Six D cells in series feed a recorder's timer. This contact picks up one end of the chain and passes it to a soldered wire. There are two in each instrument, so 600 a year.

Heights are from the back of the plastic case. The contact sits on a 6 mm boss, 5.5 mm high, and is held by a 2.2 mm tapping screw. The cell's axis is 17.4 mm to one side of the screw. The end face of a full-length cell (61.5 mm) lies at 8.5 mm. A D cell (LR20) may be as short as 59.5 mm, and a contact with the same arm presses on its other end. A 4 mm post on the cell's axis, 7.3 mm high, stops the contact from being pushed down further. The wire comes to the side away from the cell. Current is well under 1 A, the air is damp, and the cells are changed a few times a year.

One leaf can be the spring, the conductor and the solder tag. I cut it from 0.25 mm full-hard spring stainless 301, 8 mm wide, fold it and plate it with nickel all over, which takes solder and resists the damp.

From the 2.4 mm screw hole, a flat tag runs 8 mm away from the cell. The other side rises to a rounded ridge over the cell's axis, and the tip turns down again so that a cell does not catch it.

From the edge of the boss the arm is 14.4 mm long and has a rate of about 2 N/mm. Pressed down to the post it bends by 2.5 mm, at about 850 MPa, so the strip must be full-hard 301, which yields at about 965 MPa.

Reach sets the height of the ridge, which stands 1.5 mm past the face of a full-length cell. The shortest cell, 59.5 mm, ends 1 mm further back at each end, so a ridge only 0.1 mm past the full-length face misses it by about 0.9 mm and the timer gets no current. With a rise of 4.3 mm (CONTACT_RISE) the arm bends by 0.5 mm on the shortest cell and 1.5 mm on the longest, which gives about 1 to 3 N.

The contact at the cell's other end needs the same rise. I ask its designer to raise that ridge by 1.4 mm, from a rise of 2.9 mm to 4.3 mm; with only this one raised, the shortest cell still misses by about 0.4 mm. The arm is to be tested with short and long cells.

CAD program (CadQuery, mm):

```python
"""End contact. z = 0 is its underside on the boss, 5.5 mm above the back of the case; x runs from the screw toward the cell."""

import math
import cadquery as cq

TIMER_DEEP = 78.5
CELL_L = 61.5
CELL_PITCH = 34.8
CELL_Z = (TIMER_DEEP - CELL_L) / 2
SEAT_Z = 5.5
CONTACT_T = 0.25
CONTACT_W = 8
CONTACT_ROOT = 4
CONTACT_TIP = 3
CONTACT_R = 1.3
CONTACT_HOLE = 2.4

CONTACT_RISE = CELL_Z - SEAT_Z - CONTACT_T + 1.55  # far enough past a full-length cell's face to reach a 59.5 mm cell
CONTACT_ARM = [(CONTACT_ROOT, 0), (CELL_PITCH / 2, CONTACT_RISE), (CELL_PITCH / 2 + CONTACT_TIP, CONTACT_RISE - 0.6)]
END_CONTACT = [(-8, 0), *CONTACT_ARM]


def upper(point, before, after):
    """Corner of the upper face over a point of the path, between runs at two angles."""
    middle = (before + after) / 2
    reach = CONTACT_T / math.cos((after - before) / 2)
    return (point[0] - reach * math.sin(middle), point[1] + reach * math.cos(middle))


angles = [math.atan2(q[1] - p[1], q[0] - p[0]) for p, q in zip(END_CONTACT, END_CONTACT[1:])]
top = [upper(p, a, b) for p, a, b in zip(END_CONTACT, angles[:1] + angles, angles + angles[-1:])]

leaf = (
    cq.Workplane("XZ")
    .workplane(offset=-CONTACT_W / 2)
    .polyline(END_CONTACT + top[::-1])
    .close()
    .extrude(CONTACT_W)
)

# concentric bends, so the leaf keeps its thickness
for (x, z), radius in [
    (END_CONTACT[1], CONTACT_R),
    (top[1], CONTACT_R - CONTACT_T),
    (END_CONTACT[2], CONTACT_R),
    (top[2], CONTACT_R + CONTACT_T),
]:
    leaf = leaf.edges("|Y").edges(cq.selectors.NearestToPointSelector((x, 0, z))).fillet(radius)

result = leaf.cut(cq.Workplane("XY").circle(CONTACT_HOLE / 2).extrude(CONTACT_T))
```
